Design the tube of a flat pneumatic cylinder that works a gripper jaw at up to 6 bar, 30 double strokes a minute. The piston and both end covers are made for an oval bore of 36 × 64 mm, and the covers' faces stand 101 mm apart. Each cover enters the bore on a spigot whose O-ring starts 3 mm in from the face and stands 0.45 mm proud of the bore before fitting. The piston carries a rubber seal and a plastic guide band. Four M5 tie rods pass outside, at ±17.5 mm across and ±31.5 mm along the oval from its centre. 200 a year.

The constant oval section suits an extruded 6063-T6 profile, sawn to 101 mm. Extrusion alone isn't accurate enough for seals, so the bore is milled to size, hard anodised against wear and polished.

The tie rods limit the wall. A rod's near side is 22.25 mm from the centre of the oval's round end. With 3.5 mm of wall the outside lies at 21.5 mm, which leaves 0.75 mm. Pressure bends the flat sides outward. Worked as a closed ring along the middle of the wall, that is about 119 N mm per mm of length at 6 bar, or 119 / (3.5² / 6) = 58 MPa. The pull in the flat sides adds 0.6 × 18 / 3.5 = 3 MPa, which makes 61 MPa, and 6063-T6 carries that.

Both ends have a 20° lead-in, 2.5 mm long. It opens the bore by 0.9 mm a side, twice what the O-ring stands proud, and ends before the ring's seat at 3 mm.

The part in build123d (millimetres):

```python
"""Cylinder barrel."""

import math
from build123d import *

BORE_W, BORE_H = 36, 64  # oval, equal to a round bore of 50; milled to size, hard anodised and polished to Ra 0.4
BARREL_WALL, BARREL_L = 3.5, 101
BARREL_LEAD, BARREL_LEAD_ANGLE = 2.5, 20  # the seals' lead-in at both ends, after ISO 3601-2


def oval(inset):
    """The cylinder's bore, smaller by inset all round, in a sketch across X."""
    return SlotOverall(BORE_H - 2 * inset, BORE_W - 2 * inset, rotation=90)


with BuildPart() as barrel:
    with BuildSketch(Plane.YZ):
        oval(-BARREL_WALL)
        SlotOverall(BORE_H, BORE_W, rotation=90, mode=Mode.SUBTRACT)
    extrude(amount=-BARREL_L)
    for x, inward in ((0, -1), (-BARREL_L, 1)):
        with BuildSketch(Plane.YZ.offset(x)):
            oval(-BARREL_LEAD * math.tan(math.radians(BARREL_LEAD_ANGLE)))
        with BuildSketch(Plane.YZ.offset(x + inward * BARREL_LEAD)):
            oval(0)
        loft(ruled=True, mode=Mode.SUBTRACT)

result = barrel.part
```
